A floor robot pulls itself over hard floors, short carpet and 8 mm door strips on two driven wheels, and each needs a grip surface that won't mark the floor or come off its rim. The ABS rim is 16 mm wide, 60 mm across at its middle and 59.4 mm at its edges, and its axle runs 34 mm above the floor; the nearest parts lie 34.5 mm from the axle, with the wheel hanging down, and at least 1.3 mm off each side. A wheel carries 8.5 N, briefly 25 N, with up to 0.45 N m of drive torque, and 200,000 are needed a year by a shop without two-shot presses.

TPE grips, and it can be moulded straight over the finished ABS rim, laid into the mould as an insert. That needs no glue and no stretching on. The rim's crown, 0.3 mm high, also keys the tyre against creeping sideways.

The axle height sets the outside at 68 mm, which leaves 4 mm of rubber at the middle. The tread falls by 0.2 mm toward rounded shoulders.

At full torque the tyre pushes with 0.45 / 0.034 = 13 N, more than its usual load, so tread edges matter on carpet and strips. Each side has 24 cross grooves, 2.8 mm wide at the tyre's side and 2.5 mm at their inner ends, a taper that frees them from the mould. They are about 1.4 mm deep, with about 2.6 mm of rubber left beneath. The two rows are offset by half a pitch, so a groove on one side faces a land on the other and the wheel rolls evenly. They stop short of the middle, where a narrow rib runs all round.

The model, in build123d:

```python
"""Tyre. The axle is the z axis, which runs outboard from the inner face of the wheel's gear case; the tyre's middle lies at z = -10."""

from functools import cache
from build123d import *

DRAFT = 0.6
TYRE_D, TYRE_W, WHEEL_X, RIM_D, TREADS = 68, 16, 111.5, 60, 24
ARM_X = 121.5
SIDES = (-1, 1)


def rect(x0, x1, y0, y1, r=0):
    face = Face.make_rect(abs(x1 - x0), abs(y1 - y0), Plane(((x0 + x1) / 2, (y0 + y1) / 2, 0)))
    return face.fillet_2d(r, face.vertices()) if r else face


def outline(*corners):
    """A polygon; a third number at a corner rounds it."""
    face = Face(Wire.make_polygon([c[:2] for c in corners]))
    for x, y, r in (c for c in corners if len(c) == 3):
        face = face.fillet_2d(r, [face.vertices().sort_by_distance((x, y, 0))[0]])
    return face


def prism(face, start, end, draft=DRAFT, on=Plane.XY):
    """An extrusion that is true to its outline at start and narrows toward end (widens, if the draft is negative)."""
    solid = Solid.extrude(Pos(0, 0, start) * face.face(), (0, 0, end - start))
    if draft:
        walls = [f for f in solid.faces() if abs(f.normal_at().Z) < 0.5]
        solid = solid.draft(walls, Plane((0, 0, start), z_dir=(0, 0, end - start)), draft)
    return on.location * solid


def turned(*corners, at=(0, 0), start=-90, arc=360, on=Plane.XY):
    """A section (radius, height) revolved about the vertical through at."""
    section = Pos(*at) * Rot(0, 0, start) * Plane.XZ.location * outline(*corners)
    return on.location * Solid.revolve(section, arc, Axis((*at, 0), (0, 0, 1)))


def listed(faces):
    return faces if isinstance(faces, list) else [faces]


def pocket(faces, start, end, draft=DRAFT, on=Plane.XY):
    remove(*(prism(face, start, end, draft, on) for face in listed(faces)))


def remove(*solids):
    add(list(solids), mode=Mode.SUBTRACT)


WHEEL_MIDDLE = WHEEL_X - ARM_X


def rim_outside():
    r, half = RIM_D / 2, TYRE_W / 2
    return turned((0, WHEEL_MIDDLE - half), (r - 0.3, WHEEL_MIDDLE - half), (r, WHEEL_MIDDLE), (r - 0.3, WHEEL_MIDDLE + half), (0, WHEEL_MIDDLE + half))


@cache
def make_tyre():
    r, half = TYRE_D / 2, TYRE_W / 2
    with BuildPart() as tyre:
        add(turned((RIM_D / 2 - 1, WHEEL_MIDDLE - half), (r - 0.2, WHEEL_MIDDLE - half, 1), (r, WHEEL_MIDDLE), (r - 0.2, WHEEL_MIDDLE + half, 1), (RIM_D / 2 - 1, WHEEL_MIDDLE + half)))
        remove(rim_outside())
        for way in SIDES:
            grooves = [Rot(0, 0, (k + 0.5 + way / 4) * 360 / TREADS) * rect(r - 1.6, r + 2, -1.4, 1.4) for k in range(TREADS)]
            pocket(grooves, WHEEL_MIDDLE + way * (half + 0.5), WHEEL_MIDDLE + way * 0.6, 1)
    return tyre.part


result = make_tyre()
```
